A pod's door, as it shuts, must press 25 wafers back into their supports. Design the part on the door that does this. y runs from the resting wafers' axis toward the door, heights from the door's centre.

- Wafers: 300 × 0.775 mm. Held, they stand every 10 mm from −120 to 120 mm, with their axis at y −3.2. Before that they lie 2.1 mm lower and 3.2 mm further forward.
- Push: about 2.5 N on each, at its edge only.
- Door: a recess 162 mm wide and 268 mm high opens at y 144; flat ribs cross it at y 152. Four split prongs stand on the centreline at ±25 and ±105 mm, 5 mm wide and 4 mm high. Their barbs catch at y 148.95 mm.
- The door may bow out by 0.5 mm, and works either way up.
- Replaceable, static-dissipative, washed at 70 °C.
- 20,000 a year.

Wafers and door vary in position, so each wafer gets its own pair of soft springs. From a central spine, 25 pairs of fingers reach 25 mm outward and bend by 2.5 mm. If the door bows by 0.5 mm, a fifth of the push is lost. The fingers are 1.1 mm thick, which keeps the strain to 1.5 × 1.1 × 2.5/25² = 0.66%. But they are too stiff: at 5 GPa, which is low for carbon-filled PEEK, a pair pushes with 2 × 5000 × 8 × 1.1³ × 2.5/(4 × 25³) = 4.3 N, 70% more than asked. Before the mould is made, the fingers must be thinned to 0.9 mm and the material held to a grade of about 5 GPa. I estimate that this gives 2.3 N a pair, still to be tested.

Each tip carries a V about 7 mm wide at its mouth. It catches a wafer that lies 2.1 mm low and guides it up as the door closes. The wafer's foremost point stays 2.2 mm clear of the spine.

The push presses the spine onto the door's ribs, so the prongs only keep it in place. The slots for the outer prongs are 1 mm longer than the inner ones, to allow for shrinkage. Both halves are alike, so it fits either way up.

I injection mould it in carbon-filled PEEK, which is springy, dissipative and wears little against a wafer's edge.

The model, in CadQuery:

```python
"""Wafer retainer. Here z is the brief's y, counted from the door's inner face at 144 mm, and y runs along the height."""

import math
import cadquery as cq

DRAFT = 1

DATUM = -1.5
WAFER_D = 300
SLOTS = 25
PITCH = 10
FIRST_SLOT = DATUM + 44
SLOT_Z = [FIRST_SLOT + PITCH * i for i in range(SLOTS)]
FRONT = 166
DOOR_Z = DATUM + 166.5
SET_DOWN = 151.75
V_DEEP = 0.5
V_HIGH = DOOR_Z - SLOT_Z[SLOTS // 2]
BACKSTOP = SET_DOWN + V_DEEP
DOOR_T = 22
DOOR_RIB_Z = 8
PRONGS_Y = (-105, -25, 25, 105)
PRONG = (5, 4)
SPINE_W, SPINE_Z, FINGER_X, FINGER_Z, FINGER_W, FINGER_T, FINGER_V, FINGER_BEND = 10, 5, 30, 1, 8, 1.1, 3.5, 2.5
HELD_Y = (WAFER_D / 2 - BACKSTOP) * math.sqrt(2)  # where the wafers' axis lies with the door shut
DOOR_BACK = FRONT - DOOR_T


def finger_back():
    """The face of a retainer's finger that looks to the door, from root to tip."""
    return [(SPINE_W / 2, SPINE_Z + FINGER_T), (FINGER_X + 1, FINGER_Z + FINGER_T)]


def make_retainer():
    # A spine with two opposed spring fingers for each wafer, whose V notches lift it and press it back; drawn free, as it lies in the door
    rows = [z + V_HIGH - DOOR_Z for z in SLOT_Z]
    notch = HELD_Y + math.sqrt((WAFER_D / 2) ** 2 - FINGER_X**2) - FINGER_BEND - DOOR_BACK
    root, tip = finger_back()

    foot = (
        cq.Workplane("YX", origin=(FINGER_X, 0, FINGER_Z + 0.5))
        .rect(FINGER_W, 2)
        .extrude(FINGER_Z + 0.5 - (notch - FINGER_V), taper=DRAFT)
    )
    vee = (
        cq.Workplane("YZ")
        .polyline([(0, notch), (FINGER_W / 2, notch - FINGER_V - 0.5), (-FINGER_W / 2, notch - FINGER_V - 0.5)])
        .close()
        .extrude(2 * FINGER_X)
    )
    finger = (
        cq.Workplane("XZ")
        .polyline([root, (root[0], SPINE_Z), (tip[0], FINGER_Z), tip])
        .close()
        .extrude(FINGER_W / 2, both=True)
        .union(foot)
        .cut(vee)
    )

    retainer = (
        cq.Workplane("XY", origin=(0, 0, SPINE_Z))
        .rect(SPINE_W, rows[-1] - rows[0] + 12)
        .extrude(DOOR_RIB_Z - SPINE_Z)
    )
    for side in (finger.val(), finger.mirror("YZ").val()):
        fingers = cq.Workplane("XY").pushPoints([(0, y) for y in rows]).eachpoint(lambda loc: side.moved(loc))
        retainer = retainer.union(fingers)

    for y in PRONGS_Y:
        prong = (
            cq.Workplane("XY", origin=(0, y, SPINE_Z))
            .rect(PRONG[0], PRONG[1] + abs(y) / 80)
            .extrude(DOOR_RIB_Z - SPINE_Z)
        )
        retainer = retainer.cut(prong)
    return retainer


result = make_retainer()
```
